A small drone has a USB-C socket on one side and a card slot on the other. Each opening needs a cover that keeps dust out and cannot get lost.

Datum: centre of the opening, on the wall's outer face.
- Opening: 14 mm wide, 7.3 mm high, in a 1.3 mm wall. Its top is open until the upper housing closes it in assembly. The housing's edge then stands 0.5 mm out past the wall.
- A second notch, 1.45 mm wide, is centred 12 mm to the left, seen from outside, on both sides of the aircraft. It runs from 0.8 mm above the datum up to the same rim.
- Behind the wall: a board edge 2.9 mm in from the outer face. Socket or card takes up to 11 mm of the width.
- Opens by fingernail, swings 100° clear of a plug and stays on the aircraft.
- The same cover serves both sides.
- 2,000 a year.

The cover has to flex at a hinge and snap into a hole, so one piece of moulded TPU does both.

The flap is 16 mm wide and 1 mm thick, so it overlaps the opening by 1 mm at each side. At the top the housing's edge juts over the gap. At the bottom the flap reaches 0.95 mm below the sill, which makes it 8.2 mm high. At 7.2 mm it would end 0.05 mm above the sill, and dust would get in along that slit. Two soft beads behind it bulge 0.35 mm past the opening's edges once they are through the wall. The 11.8 mm between them leaves room for socket or card.

A strap 0.6 mm thick leads to an anchor in the second notch. The anchor widens by 0.5 mm on each side behind the wall, so it cannot pull outward, and the housing shuts it in from above. About 3.3 mm of free strap makes the hinge.

A tab 5.5 mm wide hangs 3 mm below the flap and stands off the wall, so a nail gets behind it. It sits to one side, away from the strap, where a pull peels the flap open.

The model, in FreeCAD:

```python
"""Port cover."""

import math
import FreeCAD as App
import Part
from FreeCAD import Vector

RIM_Z = 17.3
FRAME_WALL = 1.3
FRAME_PART_Z = 10
PORT_W = 14
STRAP_T = 0.6
STRAP_Z = 14.5
ANCHOR_X = 12
ANCHOR_W = 1.4


def slope(degrees):
    return math.tan(math.radians(degrees))


def rounded_rectangle(z, half, y0, y1, corner):
    """A closed wire at height z, with its corners rounded."""
    corners = [(half - corner, y1 - corner), (-half + corner, y1 - corner), (-half + corner, y0 + corner), (half - corner, y0 + corner)]
    arcs = []
    for i, (x, y) in enumerate(corners):
        points = []
        for degrees in (90 * i, 90 * i + 45, 90 * i + 90):
            angle = math.radians(degrees)
            points.append(Vector(x + corner * math.cos(angle), y + corner * math.sin(angle), z))
        arcs.append(points)
    edges = []
    for i, points in enumerate(arcs):
        edges.append(Part.Arc(*points).toShape())
        edges.append(Part.LineSegment(points[2], arcs[(i + 1) % 4][0]).toShape())
    return Part.Wire(edges)


def stack(*levels):
    """A drafted body through rounded rectangles: z, half width, y from, y to, corner radius."""
    return Part.makeLoft([rounded_rectangle(*level) for level in levels], True, True)


def pad(width, length, root, tip, corner=0.5, draft=1.0):
    """A rib, pad or cored window along z, width by length at its tip."""
    more = abs(tip - root) * slope(draft)
    return stack((root, width / 2 + more, -length / 2 - more, length / 2 + more, corner + more), (tip, width / 2, -length / 2, length / 2, corner))


def prism(points, direction):
    """A flat outline, drawn out along a vector."""
    return Part.Face(Part.makePolygon([*points, points[0]])).extrude(direction)


def mirrored(half):
    """The corners of a symmetric outline, from those of its right half."""
    return [*half, *[(-u, v) for u, v in reversed(half)]]


PORT_H = RIM_Z - FRAME_PART_Z - 0.1
SILL_LAP = 1  # the flap is so much higher than PORT_H, all of it at the bottom, to cover the slit at the sill
PULL_TAB = [(0.8, 0.2), (0.2, 0.2), (-0.4, 1.5), (-3, 1.9), (-3, 2.8), (0.2, 2.4), (1, 0.9)]  # from the flap's lower edge, and out from the wall
PULL_TAB_X = (1.5, 7)


def make_port_cover():
    """A soft flap for a port's notch. It hangs by a strap on an anchor that the upper housing shuts in. The origin is the brief's datum; y points up and z out of the wall."""
    half, top = PORT_W / 2, PORT_H / 2
    strap_h = RIM_Z - 0.05 - STRAP_Z

    flap = pad(PORT_W + 2, PORT_H + SILL_LAP, 0, 1, 1).translated(Vector(0, -SILL_LAP / 2, 0))

    bead = [(half, 0), (half, -FRAME_WALL), (half + 0.35, -FRAME_WALL - 0.45), (half - 0.2, -FRAME_WALL - 1.1)]
    bead_h = PORT_H - 2
    beads = prism([Vector(x, -bead_h / 2, z) for x, z in mirrored(bead)], Vector(0, bead_h, 0))
    beads = beads.cut(pad(PORT_W - 2.2, PORT_H, -FRAME_WALL - 1.2, 0))

    pull_tab = prism([Vector(PULL_TAB_X[0], y - top - SILL_LAP, z) for y, z in PULL_TAB], Vector(PULL_TAB_X[1] - PULL_TAB_X[0], 0, 0))

    strap = Part.makeBox(ANCHOR_X + 1.4 - half, strap_h, STRAP_T, Vector(-ANCHOR_X - 1.4, top - strap_h, 0))

    anchor = [(ANCHOR_W / 2, 0), (ANCHOR_W / 2, -FRAME_WALL - 0.05), (ANCHOR_W / 2 + 0.5, -FRAME_WALL - 0.15), (ANCHOR_W / 2 + 0.3, -FRAME_WALL - 1)]
    anchor = prism([Vector(x - ANCHOR_X, top - strap_h, z) for x, z in mirrored(anchor)], Vector(0, strap_h, 0))

    return flap.multiFuse([beads, pull_tab, strap, anchor]).removeSplitter()


result = make_port_cover()
Part.show(result)
```
